Each of two side floats on a survey boat hangs from one arm, 200 a year. Take as datum the point midway between two M8 eye bolts on the boat's side, on the arm's underside; the bolts are 208 mm apart along the boat and clamp the arm on a level pad. The float offers an upright flat face 174 mm outboard, with two M8 threads 100 mm apart and 28 mm below the datum. That face lies in a recess 150 mm wide at its foot, 56 mm down, and 172 mm wide 35 mm down, where its sides run out. A knock of 200 N sideways, 166 mm below the datum, must not bend the arm for good. It lives in salt spray, and hands will grip its edges.

A level pad and an upright face ask for one right-angle bend. I cut the arm from 3.04 mm aluminium 5052-H32, which bends well and resists salt water, and fold it once at an inner radius of 4 mm.

The knock sets the section. It acts 138 mm below the float bolts, so the moment is 27.6 N·m. At that row the tab is 177 mm wide, less two 9 mm holes: 27,600 / (159 × 3.04² / 6) = 113 MPa, against a yield of about 190. At the bend, 204 mm wide, it is 107 MPa.

The plate is 320 mm wide at the root, to hold both eye bolts, and narrows to 204 mm at the bend. The tab tapers on to 148 mm, as the recess does. Corners are rounded by 12 mm at the root and 8 mm at the tip. The cut edges are broken by 0.3 mm for the hands, which the program leaves undrawn, and the arm is painted.

CAD program (build123d, mm):

```python
"""Float arm. z = 0 is its underside; x runs along the boat, and y outboard from the boat's middle line, so that the brief's datum lies at y = 280."""

import math
from build123d import *

SEAM_Z = 340
SHELL = 3
RAIL_RUNS = ((75, 38, 0), (850, 10, 0), (1690, 0, 0))  # from the stem: radius, heading at its end, straight after it
FLOAT_Y = 439
FLOAT_SEAT = 15
FLOAT_BOLT_X, FLOAT_BOLT_Z = 50, 319
ARM_T, ARM_R, ARM_PAD, ARM_ROOT_Y, ARM_ROOT, ARM_KNEE, ARM_TIP, ARM_TIP_Z = 3.04, 4, 4, 233, 320, 204, 148, 293
EYE_X = 104
EYE_Y = 280
SIDES = (-1, 1)  # the two ways along the boat


def sin(degrees):
    return math.sin(math.radians(degrees))


def cos(degrees):
    return math.cos(math.radians(degrees))


def swing(nose, runs, inset=0):
    """Tangent arcs and straights from a stem on the x axis: three points for an arc, two for a straight."""
    x, y, a, out = nose + inset, 0, 90, []
    for radius, b, straight in runs:
        r = radius - inset
        out.append([(x + r * (sin(a) - sin(t)), y + r * (cos(t) - cos(a))) for t in (a, (a + b) / 2, b)])
        (x, y), a = out[-1][-1], b
        if straight:
            out.append([(x, y), (x + straight * cos(b), y + straight * sin(b))])
            x, y = out[-1][-1]
    return out


def upward(face):
    return face if face.normal_at().Z > 0 else -face


def polygon(points, radius=0, z=0):
    with BuildSketch() as outline:
        Polygon(*points, align=None)
        if radius:
            fillet(outline.vertices(), radius)
    return Pos(0, 0, z) * upward(outline.face())


HALF_BEAM = swing(0, RAIL_RUNS)[-1][-1][1]
ARM_Z = SEAM_Z + SHELL + ARM_PAD
TAB_Y = FLOAT_Y + FLOAT_SEAT

knee, drop = TAB_Y - ARM_R, ARM_Z - ARM_TIP_Z
with BuildPart() as arm:
    with BuildSketch():
        add(polygon([(e * w / 2, y) for e, w, y in ((-1, ARM_ROOT, ARM_ROOT_Y), (1, ARM_ROOT, ARM_ROOT_Y), (1, ARM_ROOT, HALF_BEAM), (1, ARM_KNEE, knee), (-1, ARM_KNEE, knee), (-1, ARM_ROOT, HALF_BEAM))]))
        fillet(vertices().group_by(Axis.Y)[0], 12)
        with Locations([(e * EYE_X, EYE_Y) for e in SIDES]):
            Circle(4.5, mode=Mode.SUBTRACT)
    extrude(amount=ARM_T)
    revolve(arm.faces().sort_by(Axis.Y)[-1], Axis((0, knee, -ARM_R), (-1, 0, 0)), 90)
    with BuildSketch(Plane.XZ.offset(-TAB_Y)):
        add(polygon([(e * w / 2, z) for e, w, z in ((-1, ARM_TIP, -drop), (1, ARM_TIP, -drop), (1, ARM_KNEE, -ARM_R), (-1, ARM_KNEE, -ARM_R))]))
        fillet(vertices().group_by(Axis.Y)[0], 8)
        with Locations([(e * FLOAT_BOLT_X, FLOAT_BOLT_Z - ARM_Z) for e in SIDES]):
            Circle(4.5, mode=Mode.SUBTRACT)
    extrude(amount=-ARM_T)

result = arm.part
```
